The metal plate at the rear of a tilting camera head has four camera screws whose heads stand out. Give it an outer cover that protects them from mud and scrapes.

Origin: centre of the plate's rear face, x across, y up. The plate is 96 x 60 mm. M3 screws at (±30, ±24) pass through cover and plate into the head. The camera screws are at x = -21 and 1, y = ±11, with heads 4 mm across and 1.6 mm high.

The head tilts about a horizontal axis 28 mm ahead of that face, and the rover's deck passes 45 mm from the axis. Cover and M3 heads (1.65 mm high) must clear it at every angle. The rover works outdoors, at 0 to 40 °C. We make 30 a year.

The tilt sets the thickness: every millimetre at the back brings the corners closer to the deck. At 2.6 mm thick and 59 mm high, the edge passes about 42 mm from the axis, so nearly 3 mm remains. The M3 heads stay within the same sweep.

The camera screws' heads get blind pockets 4.8 mm across and 1.8 mm deep. That clears 1.6 mm heads and leaves a 0.8 mm skin over them, so the outside stays closed and the cover lies flat on the plate.

It is 95 x 59 mm, 0.5 mm inside the plate's edge all round, with 4 mm corners. A 0.5 mm chamfer on the outer edge stops it catching. The four M3 screws that hold the plate also hold the cover, so it needs none of its own.

ASA stands sunlight. It prints with the outer face on the bed, so the pockets open upward and need no support.

The model, in build123d:

```python
"""Back cover. Its outer face is z = 0; its inner face, z = 2.6, lies on the plate's rear face. x and y are the plate's."""

from build123d import *

SIDES = (-1, 1)  # the two sides of a centre line, across or up
CORNERS = [(sx, sy) for sx in SIDES for sy in SIDES]
TOP = (Align.CENTER, Align.CENTER, Align.MAX)
CLEAR = {2: 2.4, 2.5: 2.9, 3: 3.4, 4: 4.5, 5: 5.5}
HEAD_W = 96
HEAD_H = 60
BACK_SCREW_X, BACK_SCREW_Y, BACK_COVER_T = 30, 24, 2.6
LENS_X = -10
CAMERA_SCREW = 11


def grid(width, length, at=(0, 0)):
    return [(at[0] + sx * width / 2, at[1] + sy * length / 2) for sx, sy in CORNERS]


BACK_SCREWS = grid(2 * BACK_SCREW_X, 2 * BACK_SCREW_Y)
CAMERA_SCREWS = grid(2 * CAMERA_SCREW, 2 * CAMERA_SCREW, (LENS_X, 0))

with BuildPart() as part:
    with BuildSketch():
        RectangleRounded(HEAD_W - 1, HEAD_H - 1, 4)
        with Locations(*BACK_SCREWS):
            Circle(CLEAR[3] / 2, mode=Mode.SUBTRACT)
    extrude(amount=BACK_COVER_T)
    chamfer(part.faces().sort_by(Axis.Z)[0].outer_wire().edges(), 0.5)
    with Locations(*[(x, y, BACK_COVER_T) for x, y in CAMERA_SCREWS]):
        Cylinder(2.4, 1.8, align=TOP, mode=Mode.SUBTRACT)  # over the camera screws

result = part.part
```
